Two toothed belts, one on each side of a sheet take-off machine, pull a wide gripper carriage. This part ties them together so that the carriage stays square. A servo turns it at the front end.

Distances are from the machine's middle. The belt pulleys' bores reach from 579.5 to 610.5 mm on both sides, and the servo's pulley from 671.5 to 702.5 mm at the front only. All have 20 mm bores with 6 mm keyways. The two bearings, also 20 mm, sit from 627 to 658 mm. At the rear a closed plate starts at 660 mm. Wet prints pass on a conveyor 60 mm below the axis.

The carriage takes 300 N at peak on a pulley radius of 47.7 mm, so 14.3 N·m enters at the front and half of it goes on to the rear belt. Speed is 300 rpm, reversing at each stroke. Any twist skews the carriage, so keep it small. We build 200 machines a year.

Twist matters more than strength here. 14.3 N·m on the 16.5 mm left beside a keyway is only 16 MPa. But the rear pulley's 7.2 N·m travels 1200 mm, and any lag there skews the carriage. With a 22 mm middle and 20 mm ends the rear belt lags by about 0.24 mm, which is acceptable.

So I start from 22 mm black C45 bar, 1361.5 mm long. Nothing touches the middle 1000 mm, so it isn't turned. But it can't stay as rolled: mill scale flakes off, and wet prints pass 60 mm below the axis. So those 1000 mm are blasted to bare metal and painted. That is done last, with sleeves over the finished ends, to keep grit and paint off the seats and out of the keyways. Only the ends are turned, to 19.98 mm, so that bearings and pulleys slide on from outside. The front end finishes level with the servo pulley's hub. The rear end stops at 659 mm, 1 mm short of the closed plate.

Three keyways, 22 mm long and 3.5 mm deep, lie in one line along the shaft, so they can be milled without turning it. They are cut 0.02 mm narrower than the 6 mm keys, which then stay in place while a pulley is pushed over them.

The model, in OpenSCAD:

```openscad
// Cross shaft, along z: z = 0 is the machine's middle, and the front end is at -z.
// Sizes named _Y count from that middle.

$fn = 96;

BELT_Y = 600;
REDUCTION_Y = 682;
SHAFT_D = 20;
SHAFT_FRONT_Y = 702.5;
SHAFT_REAR_Y = 659;
// a black bar, blasted and painted between its turned ends, on which pulleys and bearings slide
SHAFT_BAR = 22;
SHAFT_TURNED_Y = 500;
SLIP_FIT = 0.02;
KEY = [6, 3.5, 2.8, 22];  // width, depth in the shaft, depth in the hub, length
KEY_YS = [-REDUCTION_Y - 7, -BELT_Y + 7, BELT_Y - 7];
KEY_PRESS = 0.02;  // keyways are P9

function reversed(list) = [for (i = [len(list) - 1 : -1 : 0]) list[i]];

// One turned end of the cross shaft, from the black bar outward.
function shaft_end(side) =
    let (seat = SHAFT_D - SLIP_FIT, end = side > 0 ? SHAFT_REAR_Y : SHAFT_FRONT_Y)
    [
        [SHAFT_BAR, side * (SHAFT_TURNED_Y - 2)],
        [seat, side * SHAFT_TURNED_Y],
        [seat, side * (end - 1)],
        [seat - 2, side * end],
        [0, side * end]
    ];

// A solid of revolution about z, from [diameter, z] corners.
module turned(outline) {
    rotate_extrude()
        polygon([for (p = outline) [p[0] / 2, p[1]]]);
}

// The room of a parallel key in a shaft along z, on its +x side.
module keyway(d, key, z, press = KEY_PRESS) {
    width = key[0] - press;
    translate([d / 2 - key[1], 0, z])
        rotate([90, 0, 90])
            linear_extrude(height = key[0])
                hull()
                    for (side = [-1, 1])
                        translate([0, side * (key[3] - width) / 2])
                            circle(d = width);
}

difference() {
    turned(concat(reversed(shaft_end(-1)), shaft_end(1)));
    for (y = KEY_YS)
        keyway(SHAFT_D, KEY, y);
}
```
